Each robot needs two terminals that pass 20 A at 48 V from a dock's sprung pin to a cable, through a 14 mm plastic wall with a 6.6 mm hole. The wall's face is 432 mm behind the robot's middle; the skirt's outer face, with a 30 mm hole round each terminal, is at 435.3, and the terminal must stand out beyond it and allow for docking a few millimetres off. Behind the wall go a 1.5 mm cable lug for M6 and nuts 5.2 mm high. They are touched thousands of times, in dry air, and 400 are made a year.

A round part with a head and a threaded stem is lathe work, and free-cutting brass suits both the lathe and the current. Through an M6 thread's core of about 18 mm², 20 A is only 1.1 A/mm².

The head is 24 mm across, so a pin may land several millimetres off centre and still touch; it leaves 3 mm all round in the skirt's hole. At 8 mm thick it stands 4.7 mm proud of the skirt. Its edge is chamfered 1 mm so that a pin arriving off centre slides on instead of catching.

The stem's length follows from a joint that mustn't loosen. One nut clamps the terminal to the wall, and the lug sits between that nut and a second, metal to metal, because plastic creeps. Wall, nuts and lug add up to 25.9 mm, so a 28 mm stem shows 2 mm of thread. Nickel, 5 µm, keeps the face from tarnishing.

CAD program (CadQuery, mm):

```python
"""Charge contact. z = 0 is the wall's face, 432 behind the robot's middle, and z points outward, to the dock. One nut holds it in the wall. The cable's lug lies between that nut and a second, so that no plastic creeps in the joint."""

import cadquery as cq

CONTACT_D = 24
CONTACT_HEAD = 8
CONTACT_STEM = 28


def turned(*points):
    """A round body from its half section, (radius, z)."""
    return cq.Workplane("XZ").polyline(points).close().revolve(360, (0, 0), (0, 1))


result = turned(
    (0, -CONTACT_STEM),
    (2.4, -CONTACT_STEM),
    (3, 0.6 - CONTACT_STEM),
    (3, 0),
    (CONTACT_D / 2, 0),
    (CONTACT_D / 2, CONTACT_HEAD - 1),
    (CONTACT_D / 2 - 1, CONTACT_HEAD),
    (0, CONTACT_HEAD),
)
```
